The nut of a scissor lift's screw drives two arms through this bar, which slides along the screw on two rails.

Origin: where the screw's axis crosses that of the arm pins; y across, z up.
- Nut: 50 mm body, 80 mm flange on the side toward which the arms push; six M8 on a 65 circle at 0, ±45, 135, 180 and 225°.
- Arm pins, one at each end: hardened washer 29 x 2.75, its outer face at y = ±190.3; 16 mm seat, 24 long; M12 thread to 44 mm.
- The arms push at y = ±204.5.
- Guide blocks: faces at y = ±165, centred at z = -58, M4 threads 26 x 26 apart and 6 deep. Leave 1 mm for shims.

Load: 15.8 kN in use, 23 kN at the drive's limit, shared by both arms. Slow motion, indoors, dusty. 50 a year.

At the drive's limit each arm pushes 11.5 kN at 204.5 mm, or 2.35 kN m at the nut. The bar is 86 mm high there and 40 deep. The bore takes 50 mm, so 36 × 40² / 6 = 9,600 mm³ remains and sees 245 MPa. That is all that 6061 aluminium stands; C45 yields near 300, and normal use gives only 168.

The flange lies on the face toward which the arms push, so the six screws only locate the nut.

Toward the ends the bar tapers to 40 mm, enough for the pins. Each pin has a spot face 2.5 deep, so the washer stands 0.25 proud, then a bored seat and a thread. Nut bore and both pin seats are bored on the mill, since their axes must cross.

The rails are lower than the screw, so two legs, 12 mm thick, reach down to z = -75. M4 x 18 screws pass leg and shim, and enter the blocks by 5 mm.

CAD program (CadQuery, mm):

```python
"""Crossbar. Joins the ball nut to the outer arms' feet, which press it on the nut's flange; the origin is where screw and pins cross."""

import math
import cadquery as cq

PITCH = {3: 0.5, 4: 0.7, 5: 0.8, 6: 1, 8: 1.25, 10: 1.5, 12: 1.75}  # ISO 261 coarse
TAP_DRILL = {3: 2.5, 4: 3.3, 5: 4.2, 6: 5, 8: 6.8, 10: 8.5, 12: 10.2}
CLEARANCE = {3: 3.4, 4: 4.5, 5: 5.5, 6: 6.6, 8: 9, 10: 11}  # ISO 273 medium
LEAD_IN = 0.5
PIVOT_Z = 378
OUTER_Y = 204.5
EYE_W = 25
SEAT_D = 16
PIN_SEAT = 24
PIN_THREAD = 12
PIN_REACH = 44
PIN_LEAD_IN = 0.3
SHOULDER_WASHER, WASHER_SEAT = (16.1, 29, 2.75), (29.4, 2.5)  # a hardened bearing washer under each pin's shoulder, and its spot face
WASHER_PROUD = SHOULDER_WASHER[2] - WASHER_SEAT[1]
BUSH_FLANGE = 1.5
END_PLAY = 0.2
INNER_FACE = OUTER_Y - EYE_W / 2 - BUSH_FLANGE - END_PLAY - WASHER_PROUD
FRAME_R = 12
BEAM_IN = OUTER_Y - EYE_W / 2
CROSSBAR_T, CROSSBAR_END_H, CROSSBAR_CROWN, CROSSBAR_LOW, CROSSBAR_HIGH, CROSSBAR_LEG = 40, 40, 45, 40, 46, 12
RAIL_Z = 320
BLOCK, BLOCK_H, BLOCK_HOLES = (61, 34), 28, 26
GROOVE_DEEP = 1
SHIM_T = 1
LIFT_NUT = dict(body=50, body_l=40, flange=80, flats=62, flange_t=12, pcd=65, screw=8, angles=(-45, 0, 45, 135, 180, 225))  # DIN 69051-5


def bolt_circle(pcd, angles=(45, 135, 225, 315)):
    return [(pcd / 2 * math.cos(math.radians(a)), pcd / 2 * math.sin(math.radians(a))) for a in angles]


def pin_seat(face, deep, thread, thread_deep):
    """The spot face for a shoulder washer, the bored seat that takes a pivot pin, and the pin's thread."""
    wide, sunk = WASHER_SEAT
    core = TAP_DRILL[thread]
    core_deep = thread_deep + 3 * PITCH[thread]  # the core is drilled three pitches deeper
    profile = [
        (0, 0),
        (wide / 2 + PIN_LEAD_IN, 0),
        (wide / 2, PIN_LEAD_IN),
        (wide / 2, sunk),
        (SEAT_D / 2 + PIN_LEAD_IN, sunk),
        (SEAT_D / 2, sunk + PIN_LEAD_IN),
        (SEAT_D / 2, deep),
        (thread / 2, deep),
        (thread / 2, thread_deep),
        (core / 2, thread_deep),
        (core / 2, core_deep),
        (0, core_deep),
    ]
    return (
        cq.Workplane("XY")
        .polyline([(r, face - depth) for r, depth in profile])
        .close()
        .revolve(360, (0, 0, 0), (0, 1, 0))
    )


def outline(points):
    """A polygon whose corners are (u, v) or (u, v, radius)."""
    corners = [p[:2] for p in points]
    shape = cq.Sketch().polygon([*corners, corners[0]])
    for u, v, *radius in points:
        if radius:
            shape = shape.reset().vertices(cq.selectors.NearestToPointSelector((u, v, 0))).fillet(radius[0])
    return shape.reset()


def both_sides(half):
    """The corners of one half, followed by their mirror images."""
    return [*half, *((-u, *rest) for u, *rest in reversed(half))]


RAIL_Y = BEAM_IN + GROOVE_DEEP
LEG_OUT = RAIL_Y - BLOCK_H - SHIM_T
LEG_IN = LEG_OUT - CROSSBAR_LEG

end, foot = CROSSBAR_END_H / 2, RAIL_Z - BLOCK[1] / 2 - PIVOT_Z
profile = outline(both_sides([
    (CROSSBAR_CROWN, -CROSSBAR_LOW, 40), (LEG_IN, -end - 2, FRAME_R), (LEG_IN, foot, 2), (LEG_OUT, foot), (LEG_OUT, -end, FRAME_R),
    (INNER_FACE, -end), (INNER_FACE, end), (LEG_OUT, end, 40), (CROSSBAR_CROWN, CROSSBAR_HIGH, 40),
]))
bar = cq.Workplane("YZ").placeSketch(profile).extrude(CROSSBAR_T / 2, both=True)

# the ball nut's bore and its flange screws
bar = (
    bar.faces(">X").workplane(origin=(0, 0, 0))
    .hole(LIFT_NUT["body"])
    .faces(">X").edges(cq.selectors.NearestToPointSelector((CROSSBAR_T / 2, 0, 0)))
    .chamfer(LEAD_IN)
)
bar = (
    bar.faces(">X").workplane(origin=(0, 0, 0))
    .pushPoints(bolt_circle(LIFT_NUT["pcd"], LIFT_NUT["angles"]))
    .cboreHole(TAP_DRILL[8], 8, 16, 16 + 3 * PITCH[8])
)

# the pivot pins' seats in both ends
pin = pin_seat(INNER_FACE, PIN_SEAT + 1, PIN_THREAD, PIN_REACH + 3)
bar = bar.cut(pin).cut(pin.mirror("XZ"))

# the rail blocks' screw holes through both legs
screws = (
    cq.Workplane("XZ", origin=(0, LEG_OUT, RAIL_Z - PIVOT_Z))
    .rarray(BLOCK_HOLES, BLOCK_HOLES, 2, 2)
    .circle(CLEARANCE[4] / 2)
    .extrude(CROSSBAR_LEG + 1)
)
bar = bar.cut(screws).cut(screws.mirror("XZ"))

result = bar
```
